Design the striking head of a small mallet with which a child of about 12 months knocks wooden pegs down.

- The pegs are 20 mm across and stand at least 42 mm apart, centre to centre. Blows will often land tilted.
- The handle enters the head's side at mid length, square to the striking direction. Its last 17 mm are bare wood, 15.8 mm across, with a 1.5 mm chamfer at the end; the painted shank above is 16 mm. It goes in 20 mm, measured from the outermost point of the head's side.
- The joint must bear a 90 N pull along the handle and a torque of 0.34 N m.
- If the head comes off, it must not fit a cylinder of 31.7 mm bore whose sloping floor is 25.4 to 57.1 mm deep.
- The head weighs 30 g at most, has no sharp rims, and stands chewing and drops.

The yearly need is 20,000.

The head is 28 mm across, slimmer than the 31.7 mm gauge, so its length of 60 mm must keep it out. It is wider than a peg but well clear of the next one, and weighs about 22 g.

It is turned from close-grained maple with the grain along the axis, so end grain takes the blows. Both faces are crowned to a 60 mm radius, and the rims are rounded to 2.5 mm. A tilted blow then lands on a curve, not on an edge.

The socket is drilled across the middle, 16 mm wide and 20 mm deep, which leaves 5.5 to 8 mm of wood behind it. The painted shank fills its mouth and keeps the handle straight, while the bare wood has 0.1 mm all round for glue. Some 770 mm² of glued surface carries the 90 N pull at 0.12 MPa. The outside gets clear varnish, and the socket stays bare for the glue.

The model, in FreeCAD:

```python
"""Mallet head. Grain along z; the socket opens toward -x."""

import FreeCAD as App
import Part
from FreeCAD import Vector

HEAD_D = 28
HEAD_L = 60
CROWN_R = 60  # of both striking faces
HEAD_RIM_R = 2.5
HANDLE_D = 16
SOCKET_DEEP = 20

# an overlong bar, crowned at each end by a sphere centred on the axis
bar = Part.makeCylinder(HEAD_D / 2, 2 * HEAD_L, Vector(0, 0, -HEAD_L))
upper_crown = Part.makeSphere(CROWN_R, Vector(0, 0, HEAD_L / 2 - CROWN_R))
lower_crown = Part.makeSphere(CROWN_R, Vector(0, 0, CROWN_R - HEAD_L / 2))
head = bar.common(upper_crown).common(lower_crown)

side = [f for f in head.Faces if isinstance(f.Surface, Part.Cylinder)][0]
rims = [e for e in side.Edges if isinstance(e.Curve, Part.Circle)]
head = head.makeFillet(HEAD_RIM_R, rims)

# drawn on the socket's floor and run out through the side
socket = Part.makeCylinder(
    HANDLE_D / 2, HEAD_D, Vector(SOCKET_DEEP - HEAD_D / 2, 0, 0), Vector(-1, 0, 0)
)

result = head.cut(socket)
Part.show(result)
```
